One part is to hold a standard servo in two places on a robot arm: upright on the base, and lying in a fork, where it tilts with the claw. We need 20,000 a year.

Datum: the servo's shaft line and the underside of its lugs.
- Servo: body 40.4 x 20 mm, 26.6 mm deep below the lugs; M4 lug holes 49 x 10 mm; shaft 10.5 mm off the body's middle.
- Foot face, square to the shaft, 32 mm below the lugs. On the base it takes three M3 screws on a 14 mm circle about the shaft line, heads inside. In the fork it holds an M3 axle on that line.
- Claw carrier: a face parallel to the shaft, 14.7 mm from it. Four M3 screws on a 14 mm circle, centred 21 mm from the shaft towards the body's long end and 8 mm below the lugs, heads inside. Beyond them the carrier bends up round the bracket's end; its bend starts 39.5 mm from the shaft, and the bracket must stop there.

Stay within 47 mm of the shaft line. A jam tips the servo with up to 1.43 N m. Indoors.

Three faces are wanted, so I bend one blank: a wall for the claw carrier, a floor for the foot, and two tabs under the lugs. It is stamped from 2 mm HC340LA steel at a 2 mm bend radius, then zinc-plated.

The given distances leave room for screw heads 2.4 mm high. Between floor and servo there are 32 − 2 − 26.6 = 3.4 mm; between wall and servo, 14.7 − 2 − 10 = 2.7 mm. The tabs stand 41 mm apart to pass the 40.4 mm body.

A 4.2 mm hole on the shaft line takes a clinch nut for the axle. Holes mirrored about the middle let the carrier sit at either end.

The tabs are the weak spot. Each is 8.5 mm wide, and its lug hole leaves 4.3 mm. Half of 1.43 N m over 4.3 × 2² / 6 = 2.9 mm³ gives about 250 MPa. Aluminium 5052-H32 yields at roughly 190, so in that sheet the bracket would yield at 1.43 × 190 / 250 = 1.09 N m and miss the worst jam by about 24%. The tabs cannot grow outwards, where the carrier's bend begins, and a thicker wall would take the room of the screw heads. So I take HC340LA steel, which yields at 340 MPa or more: the tabs then hold 1.43 × 340 / 250 = 1.94 N m. Each bracket weighs about 43 g, 28 g more than in aluminium. Small round reliefs separate the tabs' bends from the wall.

CAD program (OpenSCAD, mm):

```openscad
/*
Servo bracket.

z = 0 is the foot face and y = 0 the wall's outer face. The servo's shaft line stands at x = 10.5, y = 14.7, and the underside of its lugs is z = 32.
*/

$fn = 96;

SHEET = 2;  // HC340LA steel, zinc-plated once bent: the tabs need its yield
BEND = 2;  // inside radius, one thickness
M3_HOLE = 3.2;
M4_HOLE = 4.2;
CLUSTER_BORE = 8;
CLUSTER_CIRCLE = 14;  // of the M3 screws to the base and the claw carrier
SHAFT_OFFSET = 10.5;  // from the middle of the case
LUG_PITCH = [49, 10];
BRACKET_WIDTH = 58;
BRACKET_HEIGHT = 37;
BRACKET_DEPTH = 25.5;
BRACKET_CORNER = 3;
FLOOR_WIDTH = 41;  // also the gap between the tabs
EAR_FOOT = 7.5;
EAR_CORNER = 2;
TAB_TOP = 32;
RELIEF_WIDTH = 2;
RELIEF_FOOT = 27;
SERVO_LINE = 14.7;  // from the wall's outer face: the servo clears the pan heads on the wall by 0.3
WALL_ROW = 24;
WALL_LOW_ROW = 13.5;
EAR_ROWS = [14, 24];
CLINCH_SHANK = 4.2;

eps = 0.01;
t = SHEET;
outer = BEND + SHEET;
half = BRACKET_WIDTH / 2;
floor_half = FLOOR_WIDTH / 2;

function unit(v) = v / norm(v);

// The arc that rounds the square corner b between its neighbours a and c.
function corner_arc(a, b, c, r, steps = $fn / 4) =
    let (u = unit(a - b), v = unit(c - b))
    [for (i = [0 : steps])
        let (angle = 90 * i / steps)
        b + r * (u + v) - r * (v * cos(angle) + u * sin(angle))];

// A square-cornered polygon through [x, y, corner radius]; radius 0 is sharp.
module outline(corners) {
    n = len(corners);
    xy = [for (c = corners) [c[0], c[1]]];
    polygon([for (i = [0 : n - 1])
        each corners[i][2] == 0
            ? [xy[i]]
            : corner_arc(xy[(i + n - 1) % n], xy[i], xy[(i + 1) % n], corners[i][2])]);
}

// A bore with four M3 holes round it.
module cluster(bore = CLUSTER_BORE) {
    circle(d = bore);
    for (a = [0 : 90 : 270])
        rotate(a) translate([CLUSTER_CIRCLE / 2, 0]) circle(d = M3_HOLE);
}

side = [
    [floor_half, outer, 0],
    [floor_half, EAR_FOOT, t / 2],
    [half, EAR_FOOT, EAR_CORNER],
    [half, TAB_TOP - outer, 0],
    [floor_half - RELIEF_WIDTH, TAB_TOP - outer, 0],
    [floor_half - RELIEF_WIDTH, BRACKET_HEIGHT, BRACKET_CORNER]
];
other_side = [for (i = [len(side) - 1 : -1 : 0]) [-side[i][0], side[i][1], side[i][2]]];

floor_section = [
    [0, 0, outer],
    [BRACKET_DEPTH, 0, 0],
    [BRACKET_DEPTH, t, 0],
    [t, t, BEND],
    [t, outer + t / 4, 0],
    [0, outer + t / 4, 0]
];
tab_section = [
    [0, RELIEF_FOOT, 0],
    [t, RELIEF_FOOT, 0],
    [t, TAB_TOP - t, BEND],
    [BRACKET_DEPTH, TAB_TOP - t, 0],
    [BRACKET_DEPTH, TAB_TOP, 0],
    [0, TAB_TOP, outer]
];

module wall() {
    translate([0, t, 0]) rotate([90, 0, 0]) linear_extrude(t)
        difference() {
            outline(concat(side, other_side));
            for (x = [-1, 1] * (FLOOR_WIDTH - RELIEF_WIDTH) / 2)
                translate([x, RELIEF_FOOT + RELIEF_WIDTH / 2]) circle(d = RELIEF_WIDTH);
            for (p = [[-SHAFT_OFFSET, WALL_ROW], [SHAFT_OFFSET, WALL_ROW], [0, WALL_LOW_ROW]])
                translate(p) cluster();
            for (x = [-1, 1] * LUG_PITCH[0] / 2, z = EAR_ROWS)
                translate([x, z]) circle(d = M4_HOLE);
        }
}

// A bent flange, centred on x = 0, with its two front corners rounded.
module flange(section, width) {
    intersection() {
        rotate([90, 0, 90]) linear_extrude(width, center = true) outline(section);
        translate([0, 0, -eps]) linear_extrude(BRACKET_HEIGHT)
            outline([
                [-width / 2, 0, 0],
                [width / 2, 0, 0],
                [width / 2, BRACKET_DEPTH, EAR_CORNER],
                [-width / 2, BRACKET_DEPTH, EAR_CORNER]
            ]);
    }
}

difference() {
    union() {
        wall();
        flange(floor_section, FLOOR_WIDTH);
        for (x = [-1, 1] * (half + floor_half) / 2)
            translate([x, 0, 0]) flange(tab_section, half - floor_half);
    }
    translate([0, SERVO_LINE, -eps]) linear_extrude(t + 2 * eps) {
        for (x = [-SHAFT_OFFSET, SHAFT_OFFSET])
            translate([x, 0]) cluster(M3_HOLE);
        // in line with the servo's shaft, for the axle's clinch nut
        translate([SHAFT_OFFSET, 0]) circle(d = CLINCH_SHANK);
    }
    // the standard servo's lug holes
    for (x = [-1, 1] * LUG_PITCH[0] / 2, y = [-1, 1] * LUG_PITCH[1] / 2)
        translate([x, SERVO_LINE + y, TAB_TOP - t - eps])
            cylinder(h = t + 2 * eps, d = M4_HOLE);
}
```
